Lifting force for a printer's bed passes from a ball nut to an aluminium plate through this part.

Datum: the screw's axis.

- Ball nut: body 50 mm across. Its flange is 80 mm across with two flats 62 mm apart, facing front and rear. Six M8 screws on a 65 mm circle, at 0°, ±45°, 180° and ±135° from the sideways axis.
- The nut goes in from below, with its flange underneath.
- Plate: face 39.3 mm in front of the axis. Four M10 screws come through it, 46 mm to each side, in two rows 26 mm apart.
- Load: 2.7 kN steady; up to 12 kN up or down if the drive runs against a stop.
- The nut must stand parallel to the plate.
- Ten a year.

With the flange underneath, the bed's weight presses the bracket onto the nut, and the M8 screws carry only a downward push: 12 / 6 = 2 kN each.

A full lift of 12 kN acts 39.3 mm behind the plate and tips the bracket about its upper edge. In a block 50 mm high, with screws 12 and 38 mm up, each lower M10 is pulled with 5.6 kN, far below its preload.

It is a plain block of S235, 114 mm wide. The M10 threads stand 46 mm out and pass the nut's outer screws with at least 4 mm of metal between. Behind the axis it reaches 34 mm, just over the flange's flat.

The M8 screws draw the nut's flange flat against the underside, so that face sets the nut's direction, and the seat must agree with it. The mounting face is therefore milled first. Then, in one setting, the underside is milled square to it and the 50 mm seat is bored parallel to it. Steel threads hold well at 24 mm deep for M10 and 19 mm for M8.

CAD program (CadQuery, mm):

```python
"""Nut bracket."""

from math import cos, radians, sin
import cadquery as cq

METRIC = {3: (0.5, 3.4, 5.5, 2.5, 6.5), 4: (0.7, 4.5, 7, 3, 8), 5: (0.8, 5.5, 8.5, 4, 9.5), 6: (1, 6.6, 10, 5, 11), 8: (1.25, 9, 13, 6, 14.5),
          10: (1.5, 11, 16, 8, 17.5), 12: (1.75, 13.5, 18, 10, 20), 16: (2, 17.5, 24, 14, 26), 24: (3, 26, 36, 19, 40)}
DRILL_POINT = 0.3  # height of a 118 degree point, in diameters
LEAD_IN = 0.5
PLATE_13 = 12.7
BLOCK_35 = (70, 112, 48, 50, 12)
GROUT = 3
DEPTH = 1700
POST = 100
POST_Y = (DEPTH - POST) / 2
SPAN_Y = DEPTH - 2 * POST
UPRIGHT_DEPTH = 180
UPRIGHT_FRONT = POST_Y - UPRIGHT_DEPTH / 2
BACK_T = 25
BED_Y = UPRIGHT_FRONT - GROUT - BLOCK_35[2] - BACK_T
Z_SUPPORT_DEPTH = 72
MOUNT_BACK = SPAN_Y / 2 - GROUT
Z_SCREW_Y = MOUNT_BACK - PLATE_13 - Z_SUPPORT_DEPTH / 2
BALL_NUT_D = 50
BALL_NUT_CIRCLE = 65
BALL_NUT_HOLES = [(BALL_NUT_CIRCLE / 2 * cos(radians(a)), BALL_NUT_CIRCLE / 2 * sin(radians(a))) for a in (-45, 0, 45, 135, 180, 225)]
BRACKET_W = 114
BRACKET_H = 50
BRACKET_REAR = 34
BRACKET_SCREWS = [(x, z) for x in (-46, 46) for z in (12, 38)]


def tapped(plane, size, depth):
    """A blind thread, drilled three pitches deeper."""
    pitch = METRIC[size][0]
    drill = round(size - pitch + 0.01, 1)
    bottom = depth + 3 * pitch
    return (
        cq.Workplane(plane)
        .polyline([
            (0, 0),
            (size / 2, 0),
            (size / 2, depth),
            (drill / 2, depth),
            (drill / 2, bottom),
            (0, bottom + DRILL_POINT * drill),
        ])
        .close()
        .revolve(360, (0, 0), (0, 1))
    )


BRACKET_FRONT = BED_Y + BACK_T - Z_SCREW_Y

bracket = (
    cq.Workplane("XY")
    .moveTo(0, (BRACKET_FRONT + BRACKET_REAR) / 2)
    .rect(BRACKET_W, BRACKET_REAR - BRACKET_FRONT)
    .moveTo(0, 0)
    .circle(BALL_NUT_D / 2)
    .extrude(BRACKET_H)
    .faces("<Z")
    .edges("%CIRCLE")
    .chamfer(LEAD_IN)
)

nut_thread = tapped("XZ", 8, 19)  # runs up along z
for x, y in BALL_NUT_HOLES:
    bracket = bracket.cut(nut_thread.translate((x, y, 0)))

screw_thread = tapped("XY", 10, 24)  # runs back along y
for x, z in BRACKET_SCREWS:
    bracket = bracket.cut(screw_thread.translate((x, BRACKET_FRONT, z)))

result = bracket
```
